- The hard ring on which an intake valve closes, in an aluminium cylinder head.
- Pocket: 38.0 mm bore, 6.5 mm deep, open toward the combustion chamber. The ring enters from there and must stay put without other fixing.
- Port behind it: 32 mm throat.
- Valve: 45° face, 36.5 mm outside. Its cone is 35.5 mm across level with the pocket's mouth.
- The valve closes 3,750 times a minute, under a 310 N spring, then takes 80 bar of gas pressure.
- Coolant near the pocket reaches 130 °C.
- The seat can't be cut after fitting.
- 300,000 are needed a year.

A plain ring in large numbers suits sintered steel: pressed, sintered, then ground. Since nothing can be cut after fitting, the 45 degree face is finished beforehand.

The outside is 38.1 mm, 0.1 mm over the pocket. Aluminium grows about 10 millionths per kelvin more than steel, so the grip would be lost only after 0.1 / (38 × 0.00001) = 263 K of shared warming. A small chamfer on the leading edge starts the ring straight.

The bore matches the 32 mm throat, leaving a 3 mm wall and no step in the air's way. The sealing cone runs from 35.5 mm down to 32 mm. Gas force and spring, 8.7 kN together, spread over its 185 mm² of projected area give 47 MPa.

The part in CadQuery (millimetres):

```python
"""Intake seat."""

import cadquery as cq

valve = 36.5
seat = 38
throat_d = 32
PRESS = 0.1
ROOF = 2
SEAT_H = 6.5

# Ground before it is pressed in, since the shop can't cut a seat in the assembled head
outer, throat, lip = (seat + PRESS) / 2, throat_d / 2, valve / 2 + 1.5 - ROOF
seat_profile = [
    (outer, 0),
    (outer, SEAT_H - 0.5),
    (outer - 0.3, SEAT_H),
    (throat, SEAT_H),
    (throat, lip - throat),
    (lip, 0),
]

intake_seat = (
    cq.Workplane("XZ")
    .polyline(seat_profile)
    .close()
    .revolve(360, (0, 0, 0), (0, 1, 0))
)

result = intake_seat
```
